A stacker crane in a cleanroom store runs on two profile rails, and this seat must hold the master rail straight on a steel tube 80 mm wide, with a 4 mm wall and 4 mm corner radii, that is part of a welded base. From the tube's mid-length and centre line, the rail is 23 mm wide, runs from −1210 to +1590 mm with its axis 15 mm toward the front, and has 47 M6 screws at 60 mm pitch about +190 mm, of which 11 mm reach below it; its 48 mm wide blocks pass 5 mm above its foot. A gear rack lies 22 mm toward the aisle, with nine M6 screws at 275 mm pitch about +180 mm and a peak drive force of 2100 N, and end stops 25 mm long stand beyond −1217.5 and +1597.5 mm; 30 seats are needed a year.

What matters is a straight, flat seat 2.8 m long on a frame that welding has pulled out of shape. So an S235 bar is welded to the tube first, the frame is stress relieved, and only then are the seat, the ledge and the holes machined in one set-up.

The finished pad is 70 mm wide, which keeps it on the tube's 72 mm flat and leaves 5 mm a side for the weld. It is 12 mm thick, so the 11 mm of rail screw end inside it. A tap's tapered tip, up to 3 mm long, cuts no full thread. In holes that stop at the pad's foot, 1 mm below the screws, only 12 − 3 = 9 mm would be finished, and the screws would jam 2 mm before they clamp the rail. So the pad is threaded right through, and the tube's designer is asked for 47 + 9 = 56 core holes of 5 mm through the top wall beneath, drilled in the same set-up, 12 + 4 = 16 mm deep in all. The pad runs from −1260 to +1630 mm, far enough to carry both end stops.

Along the front edge stands a ledge 8.5 mm wide. The rail is pushed against it and needs no aligning by gauge. The ledge is 3 mm high, because the blocks pass over it at 5 mm and so clear it by 2 mm.

The pinion pushes on the rack at one place, so the nearest of its nine screws take most of the 2100 N peak, not a ninth each. Clamped with 9 kN, an M6 screw holds 0.15 × 9000 = 1350 N by friction, so the nearest two, with 2700 N, are enough.

The model, in build123d:

```python
"""Front rail pad."""

from build123d import *

Z = Vector(0, 0, 1)
CUT = Mode.SUBTRACT
ON_BASE = (Align.CENTER, Align.CENTER, Align.MIN)


def size(span):
    return span[1] - span[0]


def middle(span):
    return (span[0] + span[1]) / 2


def about(width, centre=0):
    return centre - width / 2, centre + width / 2


def spaced(count, pitch, centre=0):
    return [centre + (k - (count - 1) / 2) * pitch for k in range(count)]


def grid(xs, ys, zs):
    return [(x, y, z) for x in xs for y in ys for z in zs]


BEAM_Y = 205
PAD_WIDTH = 70
PAD_T = 12
LEDGE = 3
PAD_X = (-1260, 1630)
GUIDE_25 = (23, 22, 48, 84, 36, 35, 35, 6)
TRACK_Y = 220
TRACK_X = (-1210, 1590)
RAIL_PITCH = 60  # of the holes in the rail
TRACK_SCREWS = spaced(47, RAIL_PITCH)
PAD_LEDGE_Y = BEAM_Y - TRACK_Y - GUIDE_25[0] / 2
PINION_X = 180
GEAR_RACK_Y = -183
GEAR_RACK_SCREWS = spaced(9, 275)


def block(xs, ys, zs, mode=Mode.ADD):
    with Locations((middle(xs), middle(ys), middle(zs))):
        Box(abs(size(xs)), abs(size(ys)), abs(size(zs)), mode=mode)


def boss(diameter, places, along, length, mode=Mode.ADD):
    with Locations(*(Plane(place, z_dir=along) for place in places)):
        Cylinder(diameter / 2, length, align=ON_BASE, mode=mode)


def drill(diameter, places, along, depth):
    boss(diameter, places, along, depth, CUT)


def shifted(places, x=0, y=0, z=0):
    return [(a + x, b + y, c + z) for a, b, c in places]


def track_screws(side):
    return shifted(grid(TRACK_SCREWS, [side * (TRACK_Y - BEAM_Y)], [PAD_T]), middle(TRACK_X))


def rack_screws():
    return shifted(grid(GEAR_RACK_SCREWS, [GEAR_RACK_Y + BEAM_Y], [PAD_T]), PINION_X)


with BuildPart() as piece:
    block(PAD_X, about(PAD_WIDTH), (0, PAD_T))
    block(PAD_X, (-PAD_WIDTH / 2, PAD_LEDGE_Y), (PAD_T, PAD_T + LEDGE))
    drill(6, track_screws(-1) + rack_screws(), -Z, PAD_T)  # M6 right through; the 5 mm core holes go on through the tube's wall

result = piece.part
```
